- Job: the end member of a welded steel base under an outdoor electrical kiosk. It ties the front and rear rails together and carries the end wall.
- Datum: the base's outer end face, x inward; y from mid-depth.
- The rails' backs face each other 2020 apart. They are 75 high, and their top and bottom faces must be level with this part.
- A 5 mm floor plate begins at x = 40, on the level of the rails' tops.
- The wall's sill lies on top with a 3 mm flange, 38 deep. Two M8 bolts come down through it at x = 20, y = ±450.
- Load: end wall, about 1 kN spread along the length.
- Outdoors, coated after welding.
- 120 a year.

The rails set the height and the floor leaves 40 mm of width, so a rolled 75 × 40 channel fills the space without any folding. It is S235, sawn square to 2020 mm and welded between the rails' backs. Its web is 5 mm thick and its flanges are 7 mm; no stock channel of this size is 8 mm thick throughout.

The load is small: 1 kN × 2020/8 = 0.25 kN m, and over the section's 20 cm³ that is 13 MPa. Level faces decide the section, not strength.

The channel's back stands on the floor side and its flanges point outward. The flange gives an M8 thread 7 mm of engagement, more than the 6.8 mm of an M8 nut, so the bolts need no nuts. Both holes are tapped after welding, through the sill's own holes, because two large weldments would not line up well enough if drilled apart.

The model, in build123d:

```python
"""End base channel. Its length runs along x, from mid-depth; y counts outward from its back, with the base's outer end face at y = 40; z counts from half height."""

from functools import cache
from build123d import *

DEPTH = 2100
FACE_Y = DEPTH / 2
CHANNEL_H = 75
CHANNEL_W = 40
CHANNEL_WEB = 5
CHANNEL_FLANGE = 7
FLOOR_Y = FACE_Y - CHANNEL_W
SILL_BOLT_IN = 20
SILL_BOLT_YS = (-450, 450)
CUT = Mode.SUBTRACT
ORIGIN = ((0, 0),)
X, Y, Z = Vector(1, 0, 0), Vector(0, 1, 0), Vector(0, 0, 1)


def both(half):
    return (-half, half)


def prism(axis, span, sketch, mode=Mode.ADD, centres=ORIGIN):
    plane, way = {"X": (Plane.YZ, X), "Y": (Plane.XZ, Y), "Z": (Plane.XY, Z)}[axis]
    start = Pos(way * min(span)) * plane.location
    faces = [face.moved(start * Pos(*at)) for face in sketch.faces() for at in centres]
    extrude(faces, max(span) - min(span), dir=way, mode=mode)


def boss(axis, span, d, centres=ORIGIN, mode=Mode.ADD):
    with BuildSketch() as sketch:
        Circle(d / 2)
    prism(axis, span, sketch.sketch, mode, centres)


def holes(axis, span, d, centres=ORIGIN):
    boss(axis, span, d, centres, CUT)


def outline(points):
    """A closed sketch through points; a third number rounds that corner."""
    with BuildSketch() as sketch:
        with BuildLine():
            Polyline([p[:2] for p in points], close=True)
        make_face()
        for x, y, r in (p for p in points if len(p) == 3):
            fillet(sketch.vertices().sort_by_distance((x, y, 0))[0], r)
    return sketch.sketch


def channel(high, wide, web, flange):
    """A rolled channel, without its taper and root radii: its back on the second axis, its flanges along the first."""
    h = high / 2
    return outline([(0, -h), (wide, -h), (wide, flange - h), (web, flange - h), (web, h - flange), (wide, h - flange), (wide, h), (0, h)])


def base_channel(half, bolts=()):
    with BuildPart() as part:
        prism("X", both(half), channel(CHANNEL_H, CHANNEL_W, CHANNEL_WEB, CHANNEL_FLANGE))
        if bolts:
            holes("Z", (0, CHANNEL_H), 8, [(x, CHANNEL_W - SILL_BOLT_IN) for x in bolts])
    return part.part


@cache
def make_end_base_channel():
    return base_channel(FLOOR_Y, SILL_BOLT_YS)


result = make_end_base_channel()
```
